- Half of a round guard that keeps hands and dust from a moving cable hose inside a robot's base.
- Datum: the base's sole and vertical axis. This half runs from 0° to 180° and meets the other half there.
- Three ribs have faces at radius 311 mm, with M6 threads 100 mm up at 1.7°, 90° and 178.3°. Below 82 mm the ribs, 36 mm wide, stand proud.
- A joining strap at each seam has an M6 thread 392 mm up, 1.7° from the seam.
- Inside, the hose reaches radius 307 mm. The foot's top is 30 mm up; a turning plate passes 405 mm up.
- The half must come off sideways, past a foot pad at 90° that is 284 mm wide and 80 mm high.
- Leads enter at 135° from three 50 mm sockets, 120 to 200 mm up and up to 42 mm off centre. The sockets sit in a hooded panel, 200 mm wide and 30 to 260 mm up, which is screwed to the foot with its face at radius 375 mm.
- 100 a year.

A thin rolled shell fits between the hose and the outside without using room. Laser-cut S235 sheet, 1.9 mm thick, is rolled to an inner radius of 311 mm, so it lies on the ribs and clears the hose by 4 mm.

It runs from 32 to 400 mm up, leaving 2 mm over the foot and 5 mm under the turning plate.

All openings are cut in the flat. A notch 294 mm wide straight across, which ends 84 mm above the sole, lets the shell slide off past the pad. Notches at the seams clear the proud feet of the ribs. The window at 135° is 170 mm wide and runs from 95 to 245 mm up, so it takes the leads of all three sockets. The panel's hood covers it against hands. Panel and leads also hold the half in place: before it can slide off, the supply is switched off and locked, the plugs outside are pulled, the panel is unscrewed and eased out, and the leads are taken off the backs of its sockets.

Five 6.6 mm holes take M6 screws: three into the ribs, and two into the straps that hold the top corners together.

CAD program (build123d, mm):

```python
"""Rear drum guard."""

import math
from build123d import *

def polar(r, angle):
    return r * math.cos(math.radians(angle)), r * math.sin(math.radians(angle))


def grid(dx, dy, x=0, y=0):
    return [(x + i * dx / 2, y + j * dy / 2) for i, j in ((-1, -1), (1, -1), (1, 1), (-1, 1))]


def radial(r, angle, z):
    """The plane that touches a cylinder about Z from outside."""
    return Plane((*polar(r, angle), z), x_dir=(*polar(1, angle + 90), 0), z_dir=(*polar(1, angle), 0))


CLEAR = {3: 3.4, 4: 4.5, 5: 5.5, 6: 6.6, 8: 9, 10: 11, 12: 13.5, 16: 17.5, 20: 22, 24: 25}
PAD_W = 280
PAD_H = 80
DRUM_R = 311
DRUM_T = 1.9
DRUM_Z = (32, 400)
DRUM_SCREW_Z = 100
RIB_W = 36
DRUM_SEAM_SCREW, DRUM_WINDOW = 1.7, (170, 150, 170)  # degrees from a seam; width, height, middle
STRAP_Z = 392
PANEL_AT = 135
CUT = Mode.SUBTRACT
UP = (Align.CENTER, Align.CENTER, Align.MIN)


def outline(corners, at=Plane.XY):
    """A sketch through corners (x, y) or (x, y, radius)."""
    with BuildSketch(at) as sketch:
        with BuildLine():
            Polyline(*[c[:2] for c in corners], close=True)
        make_face()
        for x, y, radius in (c for c in corners if len(c) > 2):
            fillet(sketch.vertices().sort_by_distance((x, y, 0))[0], radius)
    return sketch.sketch


def disc(d, z0, z1, at=Plane.XY, spots=((0, 0),), mode=Mode.ADD):
    with Locations(*[at.location * Pos(x, y, z0) for x, y in spots]):
        Cylinder(d / 2, z1 - z0, align=UP, mode=mode)


def sector(corners, middle, span, mode=Mode.ADD):
    """Revolves corners (radius, height) about Z, through so many degrees round a direction."""
    revolve(outline(corners, Plane.XZ.rotated((0, 0, middle - span / 2))), Axis.Z, span, mode=mode)


DRUM_SCREWS = (DRUM_SEAM_SCREW, 90, 180 - DRUM_SEAM_SCREW)
SHELL_GAP = 0.6


def rolled_shell(r, t, z0, z1, seam, span=360):
    sector(grid(t, z1 - z0, r + t / 2, (z0 + z1) / 2), seam + span / 2, span - math.degrees(SHELL_GAP / r))


DRUM_NOTCHES = [(turn, width, PAD_H + 4, PAD_H / 2 + 2) for turn, width in ((0, RIB_W + 10), (90, PAD_W + 26), (180, RIB_W + 10))]
REAR_DRUM_OPENINGS = [*DRUM_NOTCHES, (PANEL_AT, *DRUM_WINDOW)]
DRUM_HOLES = [(turn, DRUM_SCREW_Z) for turn in DRUM_SCREWS] + [(turn, STRAP_Z) for turn in DRUM_SCREWS[::2]]
openings = REAR_DRUM_OPENINGS

with BuildPart() as drum:
    rolled_shell(DRUM_R, DRUM_T, *DRUM_Z, 0, 180)
    for turn, z in DRUM_HOLES:
        disc(CLEAR[6], -5, 5, radial(DRUM_R, turn, z), mode=CUT)
    for turn, width, height, z in openings:
        sector(grid(20, height, DRUM_R, z), turn, math.degrees(width / DRUM_R), CUT)

result = drum.part
```
